- Sits between a quadcopter's hub plate and the battery strapped beneath it; stops the battery from sliding and keeps it off the screws.
- Datum: the centre of the hub's flat underside.
- M3 screw heads, 5.7 across and 1.65 high, at (±15.25, ±15.25) and (±22, ±9.5). They must stay within reach of a key.
- M2 nut flanges, 4.4 across and 0.7 high, at (±24, ±14.4) and (±14.4, ±24).
- The hub's edge is 24 mm from the centre along both axes.
- Battery: up to 180 g, soft-cased, easily pierced, pulled up tight by a strap.
- Crashes and hard landings press on it.
- 1,000 a year, at the least cost.

A soft battery must never touch a screw head, so thickness comes first. The foam is firm EVA, 4 mm thick: squeezed to half by the strap, it still stands 2 mm high, above the 1.65 mm heads. A soft foam would go flatter under the same strap and let the battery down onto them. A hard landing may squeeze it further, which is to be tested.

The outline gets as much grip as it can between the screws. It is a stepped cross, 46 x 36 mm overall, whose edges stay 3.5 mm from the middle of each M3 head. That leaves 0.65 mm round the head, so all eight screws can be undone with the pad in place. The M2 flanges lie outside the outline altogether. Along x the pad reaches 23 mm, just inside the hub's edge.

Adhesive-backed foam strip is cut on a steel-rule die, a cheap tool that makes the whole outline in one stroke. Corners are rounded, 1.5 mm outside and 2.5 mm inside, so that the foam does not start to tear there.

The part in OpenSCAD (millimetres):

```openscad
// Battery pad. z = 0 is the face toward the battery; the hub's underside lies at z = 4.

$fn = 96;

CUSHION_L = 46;  // the pack's pad; squeezed to half, it still stands above the screw heads
CUSHION_W = 36;
CUSHION_T = 4;
CUSHION_ROOM = 3.5;  // middle of a screw head to the pad's edge
STANDOFF_AT = [22, 9.5];
STACK = 30.5;
OUTER_R = 1.5;
INNER_R = 2.5;

// Rounds the outer and inner corners of a 2D shape.
module rounded(outer, inner) {
    offset(r = -inner) offset(delta = inner)
        offset(r = outer) offset(delta = -outer)
            children();
}

// A stepped cross that reaches out between the heads of the stack and standoff screws.
module cushion_cross() {
    x = STANDOFF_AT[0] - CUSHION_ROOM;
    y = STANDOFF_AT[1] - CUSHION_ROOM;
    stack = STACK / 2 - CUSHION_ROOM;

    square([CUSHION_L, 2 * y], center = true);
    square([2 * x, 2 * stack], center = true);
    square([2 * stack, CUSHION_W], center = true);
}

module pad() {
    linear_extrude(CUSHION_T)
        rounded(OUTER_R, INNER_R)
            cushion_cross();
}

pad();
```
